Holds the depth camera with which an indoor robot sees the floor ahead.
- It stands on a flat plate with two M4 threads, 32 mm apart across the robot.
- The camera is 58 wide, 14 high and 20 deep, and weighs 35 g. It has two M3 threads in its back, 30 mm apart.
- The middle of the camera's back lies 21.2 mm ahead of the M4 threads and 32.2 mm above the plate.
- The camera looks 15° down; that angle must not drift as the robot rolls over floor joints.
- The M4 screws are driven from above, the M3 screws from behind.
- Indoor air with traces of disinfectant.
- One per robot, 200 a year.

One bend can set both height and angle, so this is a laser-cut strip of DC01 steel, zinc-plated. A printed block could creep, and a slow change of angle is the fault to avoid here.

The strip is 2 mm thick and 46 mm wide, narrower than the camera. The foot lies flat on the plate. The leg rises and leans 15° forward, so the camera's back lies flat against it and looks down by the same angle with no wedge. It ends 8 mm past the camera's middle.

Even at 3 g the camera pulls with only 1 N at 32 mm, so 2 mm is chosen for handling, not strength. The inside bend radius equals the thickness.

The holes are 4.5 mm for M4 and 3.4 mm for M3. The bend begins about 9 mm ahead of the foot's holes, which leaves room for the screw heads.

The model, in CadQuery:

```python
"""Camera bracket. z = 0 is the top of the plate and the front is -Y; x and y start at the robot's middle, so the M4 holes lie at y = -149."""

import math
import cadquery as cq

EYE_Z = 490
LIFT_Z = 457
PLATE_T = 6
LIFT_TOP = LIFT_Z + PLATE_T
LIGHT_T = 2
CAMERA, CAMERA_Y, CAMERA_TILT, CAMERA_BACK_HOLES, CAMERA_SCREWS = (58, 14, 20), -189.5, 15, [(-15, 0), (15, 0)], [(-16, -149), (16, -149)]  # CAMERA_Y is the middle of the camera's front, which is tilted to see the floor
CLEAR = {2.5: 2.9, 3: 3.4, 4: 4.5, 5: 5.5, 6: 6.6, 8: 9}

TILT = math.radians(CAMERA_TILT)
EYE = cq.Plane(
    origin=(0, CAMERA_Y + CAMERA[2] * math.cos(TILT), EYE_Z - LIFT_TOP + CAMERA[2] * math.sin(TILT)),
    xDir=(1, 0, 0),
    normal=(0, -math.cos(TILT), -math.sin(TILT)),
)  # the depth camera's back


def leg_point(v, depth):
    """The (y, z) of a point v up the leg and depth behind the camera's back."""
    p = EYE.toWorldCoords((0, v, -depth))
    return p.y, p.z


def bend(depth):
    """The sharp corner (y, z) where the foot and the leg meet, depth in from the outside."""
    y, z = leg_point(0, depth)
    return y + (z - depth) * math.tan(TILT), depth


FOOT_END = CAMERA_SCREWS[0][1] + 7
OUTER, INNER = bend(0), bend(LIGHT_T)

bracket = (
    cq.Workplane("YZ")
    .polyline([(FOOT_END, 0), OUTER, leg_point(8, 0), leg_point(8, LIGHT_T), INNER, (FOOT_END, LIGHT_T)])
    .close()
    .extrude(46 / 2, both=True)
)

# Sheet bent with an inside radius of one thickness
bracket = bracket.edges("|X").edges(cq.selectors.NearestToPointSelector((0, *OUTER))).fillet(2 * LIGHT_T)
bracket = bracket.edges("|X").edges(cq.selectors.NearestToPointSelector((0, *INNER))).fillet(LIGHT_T)

bracket = bracket.cut(cq.Workplane("XY").pushPoints(CAMERA_SCREWS).circle(CLEAR[4] / 2).extrude(LIGHT_T))
bracket = bracket.cut(cq.Workplane(EYE).pushPoints(CAMERA_BACK_HOLES).circle(CLEAR[3] / 2).extrude(-LIGHT_T))

result = bracket
```
